The depth of a pneumatic press's stroke is set by a collar that screws along the upper piston rod and lands on the cylinder's top cap. With the collar landed at full stroke, and heights taken from the cap's flat end face, 22 to 34 mm in diameter, the rod is plain and 20 mm thick up to 2 mm, then M16 × 1.5 up to its end at 86 mm, where two locknuts with 24 mm flats take the last 16 mm; from there the collar must screw 50 mm further down. A polyurethane ring, 30 mm outside, 23.5 mm inside and 6 mm thick, has to touch the cap 1 mm before the collar itself, which then stops 2,240 N at the same depth 15 times a minute; 300 are needed a year, for dry workshops with dust and chips.

A soft ring alone would give a depth that changes with pressure, so metal has to land last. The ring sits in a recess 30 mm wide and 5 mm deep and stands 1 mm proud. Once it is squeezed, the steel rim around it meets the cap. The rim is 30 to 33 mm in diameter, so it presses with 2,240 / 148 = 15 MPa.

The sleeve is 70 mm long, which fills the rod up to the locknuts at full stroke. Its lower 53 mm is bored to 20.5 mm, because the plain rod enters by 52 mm when the sleeve is screwed right down. The remaining 17 mm is threaded, about eleven turns.

Turned steel suits a round part with a fine thread at 300 a year; free-cutting steel is strong enough at this stress and machines quickly. Blackening finishes it without building up in the thread. The 34 mm body ends in a 26 mm neck with flats 24 mm apart, so the locknuts' size of spanner holds the sleeve while they are jammed against it.

CAD program (OpenSCAD, mm):

```openscad
// Stop sleeve.

$fn = 96;

eps = 0.01;
M16 = 16;
EDGE = 0.5;  // usual chamfer
BUMPER_PROUD = 1;  // the bumper gives this much, then the stop sleeve's steel rim lands and sets the depth
LAND_D = 20.5;
BUMPER_D = 30;
BUMPER_T = 6;
BUMPER_SEAT = BUMPER_T - BUMPER_PROUD;
SLEEVE_D = 34;
SLEEVE_L = 70;
NECK_D = 26;
NECK_L = 14;
NECK_FLATS = 24;
NECK_FLATS_L = 12;
SLEEVE_BORE_L = 53;

r = SLEEVE_D / 2;
neck = NECK_D / 2;
step = SLEEVE_L - NECK_L;

module sleeve() {
    difference() {
        rotate_extrude()
            polygon([
                [M16 / 2, 0], [r - EDGE, 0], [r, EDGE], [r, step - 1], [r - 1, step], [neck, step],
                [neck, SLEEVE_L - EDGE], [neck - EDGE, SLEEVE_L], [M16 / 2, SLEEVE_L]
            ]);

        // passes over the plain rod
        translate([0, 0, -eps])
            cylinder(d = LAND_D, h = SLEEVE_BORE_L + eps);

        // the thread's mouths
        translate([0, 0, SLEEVE_BORE_L - eps])
            cylinder(r1 = M16 / 2 + EDGE + eps, r2 = M16 / 2 - eps, h = EDGE + 2 * eps);
        translate([0, 0, SLEEVE_L - EDGE - eps])
            cylinder(r1 = M16 / 2 - eps, r2 = M16 / 2 + EDGE + eps, h = EDGE + 2 * eps);

        // bumper seat
        translate([0, 0, -eps])
            cylinder(d = BUMPER_D, h = BUMPER_SEAT + eps);

        // flats on the neck
        for (s = [-1, 1])
            translate([0, s * (NECK_FLATS + NECK_D) / 2, SLEEVE_L - NECK_FLATS_L + NECK_L / 2])
                cube([NECK_D, NECK_D, NECK_L], center = true);
    }
}

sleeve();
```
